A cam in a toy robot presses this lever down, and its foot lifts the left track off the floor. 30,000 a year.

Datum: the pivot's axis and the robot's centre plane. The pivot pin is 3 mm thick at the deck's inner lug (face 3 mm from centre) and 4 mm at the outer bracket (face 32.5). The cam's lane is 3.6 mm from centre, reached through a slot in the deck. The finger's top rests 50 mm ahead of the pivot and 10.5 above, and goes down 4.1. The deck's keel stops it at the top: its underside is 3.7 above the pivot, and the slot through it ends 31.5 ahead. A round motor, 20.1 mm across, lies under the finger, from 44 mm ahead of the pivot forward. Its axis is 8.3 from centre and 11.5 below the pivot, so under the finger it comes up to about 2 below the pivot.

A rubber boot, 16 mm across with a 9.5 mm bore, sits 27.5 to 33.5 mm from centre, its axis 58.5 ahead and 21 below. It carries 2.2 N. The floor is 31 below. Without the boot, the lever itself must lift the track and slide.

A coil spring, 4.5 mm wide, pushes down 7 mm behind the pivot, 6 below it and 15 from centre. The track starts 43.5 mm from centre.

Cam and boot are 27 mm apart sideways, so 2.2 N twists the lever with about 59 N mm, and every bit of twist is lost lift. A single arm would be soft in torsion. I use a frame instead: a cross-beam between two eyes, a finger arm in the cam's lane, a blade 2.8 mm thick to the boot, and two crossed braces of 2 mm that carry the load in bending. All are 7.5 mm deep.

The finger is 2.9 mm wide at its root and, with 1 degree of draft on each side, 2 mm at its tip, whose radius of 1 mm climbs a ramp smoothly. The boot stretches over a hollow drum of 10 mm with a shoulder outside.

Beside the drum the blade grows a round heel, 4 mm in radius and 54.5 mm ahead of the pivot. Pressed down, it stays about 0.3 mm above the boot's sole, and without the boot it is the foot. A shelf with a peg takes the spring behind the pivot. It is moulded in one piece in ABS, which should slide on a smooth, hard floor.

CAD program (CadQuery, mm):

```python
"""Left leg. The origin is on the pivot's axis in the robot's centre plane; x runs to the robot's left, y to the rear, z up.
The lever is drawn level: in the robot its front end dips by LEG_TILT, 19.7 degrees. The constants that place pivot, boot,
heel, finger and spring are the robot's own, with z up from the floor."""

from math import atan2, cos, degrees, hypot, radians, sin, tan
import cadquery as cq

DRAFT = 1
WALL = 1.5
LEAD_IN = 0.3
PLAY = 0.2  # between moulded pieces that move
AXLE_Y = 48.5
TRACK_X = 52
DECK_Z = 39
DECK_H = 8
DECK_X = 35.5
BED_X = 7
GROOVE_Z = 36.2
FINGER_SLOT = (-5.5, 17)
BRACKET_T = 3
DECK_RIBS = (-9, 34)
LANE_X = 3.6
CAM_Z = 37.4
BOOT_X = 27.5
BOOT_Y = -10
BOOT_Z = 10
BOOT_D = 16
BOOT_BORE = 10
BOOT_W = 6
HEEL_Y, HEEL_Z, HEEL_R, HEEL_FLARE = -6, 6, 4, 10  # in the build without boots, the leg lifts its track on this heel and slides
PIVOT_Y, PIVOT_Z = AXLE_Y, 31  # close under the deck, so that a steep cam doesn't jam the finger either way
LEG_L = hypot(PIVOT_Y - BOOT_Y, PIVOT_Z - BOOT_Z)
LEG_TILT = degrees(atan2(PIVOT_Z - BOOT_Z, PIVOT_Y - BOOT_Y))
LEG_T = 2.8
LEG_H = 7.5
BRACE_T = 2
EYE_R = 3.5
TAIL_W = 5
TAIL_T = 2.2
LEG_PIN_D, LEG_PIN_NECK, LEG_PIN_PLAY, LUG_X = 3, 4, 0.15, (0.8, 3)
FINGER_Y, FINGER_Z, FINGER_R, FINGER_W = -1.5, 41.5, 1, 2.9  # just ahead of the gear that drives the cams' bar, so that the last cam passes it
SPRING_X, SPRING_Y, SPRING_Z = 15, 55.5, 25
SPRING_D = 4.5


def polar(radius, angle, centre=(0, 0)):
    return centre[0] + radius * cos(radians(angle)), centre[1] + radius * sin(radians(angle))


def turned(point, angle):
    return polar(hypot(*point), degrees(atan2(point[1], point[0])) + angle)


def slab(x0, x1, y0, y1):
    return [(x0, y0), (x1, y0), (x1, y1), (x0, y1)]


def stroke(a, b, width):
    """A band from a to b."""
    length = hypot(b[0] - a[0], b[1] - a[1])
    dx, dy = (b[1] - a[1]) * width / 2 / length, (a[0] - b[0]) * width / 2 / length
    return [(a[0] + dx, a[1] + dy), (b[0] + dx, b[1] + dy), (b[0] - dx, b[1] - dy), (a[0] - dx, a[1] - dy)]


def drafted(points, end):
    """The convex outline drawn from z = 0 to z = end, its walls leaning in by the draft."""
    return cq.Workplane("XY").polyline(points).close().extrude(end, taper=DRAFT)


DECK_LOW = DECK_Z - DECK_H
KEEL_Z = GROOVE_Z - WALL
BRACKET_X = DECK_X - BRACKET_T
LEG_EYES = [(LUG_X[1] + PLAY, LUG_X[1] + PLAY + LEG_T), (BRACKET_X - PLAY - LEG_T, BRACKET_X - PLAY)]


def on_leg(y, z):
    """A point of the robot in the leg's coordinates: y along the lever from its pivot."""
    return turned((y - PIVOT_Y, z - PIVOT_Z), -LEG_TILT)


BLADE_X = BOOT_X + BOOT_W + 0.1
BEAM_Y = (-7.5, -4.5)
FINGER_ROOT, TAIL_Y = -38, SPRING_Y + SPRING_D / 2 + 0.4
FINGER_CHIN = [on_leg(FINGER_Y - 2.9, 33.6), on_leg(5.8, 32.5), (FINGER_ROOT, 0)]  # it reaches over the motor

(out0, out1), beam = LEG_EYES[1], sum(BEAM_Y) / 2
tip, lane = on_leg(FINGER_Y, FINGER_Z - FINGER_R), (LANE_X - FINGER_W / 2, LANE_X + FINGER_W / 2)
lap = 2  # the outer arm's three straights overlap at its bends
shift = lap * (BLADE_X - out0) / (40 - 12)
plan = [
    slab(lane[0], out1, *BEAM_Y),
    [(out0, BEAM_Y[1]), (out0, -12), (out1, -12 - lap), (out1, BEAM_Y[1])],
    [
        (out0, -12 + lap),
        (out0, -12),
        (BLADE_X + shift, -40 - lap),
        (BLADE_X + LEG_T, -40 - lap),
        (BLADE_X + LEG_T, -40),
        (out1 - shift, -12 + lap),
    ],
    [(BLADE_X, -LEG_L), (BLADE_X + LEG_T, -LEG_L), (BLADE_X + LEG_T, -40), (BLADE_X, -40 + lap)],
    slab(*lane, FINGER_ROOT, beam),
    # Crossed braces take the load from finger to boot in bending, so that the leg doesn't twist
    stroke((LANE_X, beam), (BLADE_X + LEG_T / 2, 16 - LEG_L), BRACE_T),
    stroke((LANE_X, FINGER_ROOT + 2), (out0 + LEG_T / 2, beam), BRACE_T),
]

# Finger: its shoulder stops on the deck's keel
crest = CAM_Z - 0.4
back = [(DECK_RIBS[1] - 1, DECK_LOW - 0.5), (FINGER_SLOT[1] + 5, KEEL_Z), (FINGER_SLOT[1] - 1, KEEL_Z), (FINGER_SLOT[1] - 4, crest), (FINGER_Y + 2.9, crest)]
flanks = [polar(FINGER_R, angle - LEG_TILT, tip) for angle in (28, 152)]
finger = (
    cq.Workplane("YZ")
    .polyline([*FINGER_CHIN, (-14, 0), (-14, LEG_H / 2), *[on_leg(*p) for p in back], *flanks, on_leg(FINGER_Y - 2.9, crest)])
    .close()
    .extrude(BED_X)
    .union(cq.Workplane("YZ").pushPoints([tip]).circle(FINGER_R).extrude(BED_X))
    .intersect(drafted(slab(*lane, -LEG_L, 0), DECK_Z))
)

# Tail: the spring's seat, which passes under the pin
low = SPRING_Z - TAIL_T
shelf = [on_leg(PIVOT_Y - 2.7, SPRING_Z), on_leg(TAIL_Y, SPRING_Z), on_leg(TAIL_Y - 0.2, low), on_leg(PIVOT_Y - 4.5, low)]
seat = cq.Vector(SPRING_X, *on_leg(SPRING_Y, SPRING_Z))
up = cq.Vector(0, sin(radians(LEG_TILT)), cos(radians(LEG_TILT)))
seat_r = (SPRING_D - 0.6) / 2
stud = cq.Solid.makeCone(seat_r, seat_r - 2.4 * tan(radians(LEG_TILT + 2)), 2.4, seat - up * 0.2, up)
tail = (
    cq.Workplane("YZ")
    .polyline([(BEAM_Y[0] + 0.2, 0), (BEAM_Y[1] - 0.2, 0), *shelf])
    .close()
    .extrude(DECK_X)
    .intersect(drafted(slab(SPRING_X - TAIL_W / 2, SPRING_X + TAIL_W / 2, -LEG_L, LEG_L), -15))
    .union(cq.Workplane(obj=stud))
)

# Heel: it stays clear of the floor while the boot is on
sole, flare = on_leg(HEEL_Y, HEEL_Z), radians(HEEL_FLARE)
root = HEEL_R / cos(flare) - sole[1] * tan(flare)
heel = (
    cq.Workplane("YZ")
    .polyline([(sole[0] - root, 0), polar(HEEL_R, 180 + HEEL_FLARE, sole), polar(HEEL_R, -HEEL_FLARE, sole), (sole[0] + root, 0)])
    .close()
    .extrude(TRACK_X)
    .union(cq.Workplane("YZ").pushPoints([sole]).circle(HEEL_R).extrude(TRACK_X))
    .intersect(drafted(slab(BLADE_X, BLADE_X + LEG_T, -LEG_L - BOOT_D, 0), -BOOT_D))
)

leg = drafted(plan[0], LEG_H / 2)
for points in plan[1:]:
    leg = leg.union(drafted(points, LEG_H / 2))
leg = leg.mirror("XY", union=True)

for (x0, x1), pin in zip(LEG_EYES, (LEG_PIN_D, LEG_PIN_NECK)):
    bore_r = (pin + LEG_PIN_PLAY) / 2
    bore = (
        cq.Workplane("XY")
        .polyline([(x1, 0), (x1, bore_r + LEAD_IN), (x1 - LEAD_IN, bore_r), (x0, bore_r), (x0, 0)])
        .close()
        .revolve(360, (0, 0, 0), (1, 0, 0))
    )
    neck = cq.Workplane("YZ", origin=(x0, 0, 0)).polyline(slab(beam, 0, -2.2, 2.2)).close().extrude(x1 - x0)
    eye = (
        cq.Workplane("YZ", origin=(x0, 0, 0))
        .circle(EYE_R)
        .extrude(x1 - x0)
        .union(neck)
        .intersect(drafted(slab(x0, x1, -9, 9), 5).mirror("XY", union=True))
        .cut(bore)
    )
    leg = leg.union(eye)

leg = leg.union(finger).union(tail).union(heel)

# The drum for the boot, with a shoulder
drum = (
    cq.Workplane("XY", origin=(0, -LEG_L, 0))
    .polyline([
        (BOOT_X, 0),
        (BOOT_X, BOOT_BORE / 2 - LEAD_IN),
        (BOOT_X + LEAD_IN, BOOT_BORE / 2),
        (BLADE_X, BOOT_BORE / 2),
        (BLADE_X + 0.1, 6.2),
        (BLADE_X + LEG_T - 0.3, 6.2),
        (BLADE_X + LEG_T + 0.1, 0),
    ])
    .close()
    .revolve(360, (0, 0, 0), (1, 0, 0))
)
mouth, hollow_r = BLADE_X + LEG_T + 0.2, BOOT_BORE / 2 - WALL
depth = mouth - (BOOT_X + WALL)
hollow = cq.Solid.makeCone(
    hollow_r, hollow_r - depth * tan(radians(DRAFT)), depth, cq.Vector(mouth, -LEG_L, 0), cq.Vector(-1, 0, 0)
)
leg = leg.union(drum).cut(cq.Workplane(obj=hollow))

result = leg
```
